Each brush of a pool robot has two halves, and each half needs a stiff roller under its soft bladed mat.

Datum: the robot's middle, on the brush axis; x outward, in mm.
- Inner bearing: a fixed stub, 18.0 diameter at x 3.5 and 17.5 at its end, x 17. Its collar ends at x 3.1.
- Outer end: a gear hub of 17.6 diameter ends at x 114.5. It has an 11 bore and a cross slot, 3.3 to 3.5 wide and 10 deep. It both carries and drives the roller.
- A fixed boss of 24.5 diameter starts at x 126, and a wall stands at x 132.
- Mat: inner radius 20.7, 2.8 thick, from x 3.5 to 130.5. Its lengthwise seam is 3 wide and is bridged by tabs, 14 wide at the head, at x 15.5, 47.5, 86.5 and 118.5. It must not slip round.
- Torque: 2.4 N m if the brush jams; 100 rpm.
- Runs flooded. 160,000 a year.

A jammed brush sets the load, and the bearings at both ends set the inside. PP suits a part that is always wet, and injection moulding gives sockets, ribs and drive in one shot.

The roller is two tubes, one inside the other, joined by four ribs and a 2.4 mm web at mid-length. Both ends are cored down to that web, so every wall tapers from the middle. The outside is 42 mm at the ends and 43.2 mm at the parting. The sockets open at 18.5 mm, which leaves play on stub and hub.

A blade across the outer socket, 2.8 mm thick at its end, enters the hub's slot by 9.5 mm. At 2.4 N m each side presses with 168 N on about 31 mm², or 5.4 MPa.

The mat's bore is smaller than the roller, so it grips. A key 3 mm wide and 25 mm long also lies in the seam between the two middle tabs, and stops the mat from slipping round.

The part in OpenSCAD (millimetres):

```openscad
// Brush core. z runs outward from the core's inner end, which lies 3.5 from the robot's middle.
// The support's stub enters one end, the pinion's hub the other.

$fn = 96;

PIN_DRAFT = 0.55;
HUB_D = 18;
BRUSH_IN = 3.5;
BRUSH_LENGTH = 127;
CORE_R = 21;
MAT_R = 23.5;
SEAM_ANGLE = 123.5;  // where the mat's seam lies round the core
SEAM = [1.6, 4.6];  // its two edges, across from the radius at that angle
MAT_TABS = [12, 44, 83, 115];  // the middles of the mat's tabs along z
TAB_NECK = 7;
FRAME_X = 132;
FRAME_BOSS_IN = 6;

mid = BRUSH_LENGTH / 2;
bore = HUB_D / 2 + 0.25;
end = FRAME_X - FRAME_BOSS_IN - 0.5 - BRUSH_IN;
belly = CORE_R + mid * tan(PIN_DRAFT);

// A rectangle extruded from z0 to z1; its walls lean in by draft toward z1.
module pad(x0, x1, y0, y1, z0, z1, draft = 0) {
    size = [x1 - x0, y1 - y0];
    height = abs(z1 - z0);
    inset = height * tan(draft);
    translate([(x0 + x1) / 2, (y0 + y1) / 2, z0])
        mirror([0, 0, z1 < z0 ? 1 : 0])
            linear_extrude(height = height, scale = [1 - 2 * inset / size[0], 1 - 2 * inset / size[1]])
                square(size, center = true);
}

module body() {
    rotate_extrude()
        polygon([
            [0, mid - 1.2],
            [bore - 0.6, mid - 1.2],
            [bore, 0],
            [bore + 1.5, 0],
            [bore + 2.1, mid - 1.2],
            [CORE_R - 2.2, mid - 1.2],
            [CORE_R - 1.6, 0],
            [CORE_R, 0],
            [belly, mid],
            [CORE_R, BRUSH_LENGTH],
            [CORE_R - 1.6, BRUSH_LENGTH],
            [CORE_R - 2.2, mid + 1.2],
            [bore + 2.1, mid + 1.2],
            [bore + 1.5, end],
            [bore, end],
            [bore - 0.6, mid + 1.2],
            [0, mid + 1.2]
        ]);
}

union() {
    body();

    // the blade that the pinion's slot drives
    pad(-bore - 0.8, bore + 0.8, -3.9 / 2, 3.9 / 2, mid, end - 1.5, PIN_DRAFT);

    // the ribs between the hub's tube and the core's wall
    for (angle = [45 : 90 : 315], z = [2, end - 2])
        rotate([0, 0, angle])
            pad(bore + 0.4, CORE_R - 0.4, -1.15, 1.15, mid, z, PIN_DRAFT);

    // the key lies in the mat's seam, between two tabs, and drives it
    for (z = [MAT_TABS[1] + TAB_NECK, MAT_TABS[2] - TAB_NECK])
        rotate([0, 0, SEAM_ANGLE])
            pad(CORE_R - 1.2, MAT_R - 0.4, SEAM[0], SEAM[1], mid, z, PIN_DRAFT);
}
```
